Each cylinder of a 12-channel pipette needs a part that shuts a rubber ring, 5 mm inside with a 1 mm cord, into its groove while a 5.05 mm piston slides through. Measured from the cylinder's mouth face, which is 8.6 mm across, the bore is 7.1 mm for 1.4 mm and then narrows toward the 6.82 mm groove, and the ring's upper side must be held at a depth of 1.6 mm without end float. A housing rib with a 6 mm hole bears down 0.9 mm above the mouth once the head is closed, and passes on the push of mounting tips: 10 N a cylinder, or up to 60 N on an end one when the user rocks the head. The head is steamed at 121 °C fully assembled, and 48,000 of these parts are used a year.

This is a flanged bush: the nose sets the seal's room, and the flange sets how deep the nose goes. The nose is 1.6 mm long, so it ends at the ring when the flange meets the cylinder's mouth.

The nose is 7.18 mm in a 7.1 mm bore. That press keeps cylinder, seal and retainer together while they are pushed over the piston. Steam may relax it later, but by then the housing rib holds the flange down. The nose's end tapers to 6.58 mm, so it starts easily and stays clear of the narrowing bore.

The 5.29 mm hole leaves 0.12 mm round the piston, which the seal alone should guide.

The flange is 8.6 mm across and 0.9 mm thick, to fill the space under the rib, and the nose wall is nearly the same. At 60 N the flange carries 60 / 18.5 mm² = 3.2 MPa, little for PP. At 48,000 a year, injection moulding is the plain choice for so small a ring.

The model, in CadQuery:

```python
"""Seal retainer."""

import cadquery as cq

PISTON_D = 5.05
GLAND_X = 35
GLAND_L = 1
MOUTH_X, MOUTH_D, MOUTH_BORE, RETAINER_T = 37.6, 8.6, 7.1, 0.9

nose, r, bore = GLAND_X + GLAND_L - MOUTH_X, MOUTH_BORE / 2 + 0.04, PISTON_D / 2 + 0.12

# its nose is pressed into the cylinder, down to the seal
retainer = (
    cq.Workplane("XY")
    .polyline([
        (nose, bore),
        (nose, r - 0.3),
        (nose + 0.4, r),
        (0, r),
        (0, MOUTH_D / 2),
        (RETAINER_T, MOUTH_D / 2),
        (RETAINER_T, bore),
    ])
    .close()
    .revolve(360, (0, 0, 0), (1, 0, 0))
)

result = retainer
```
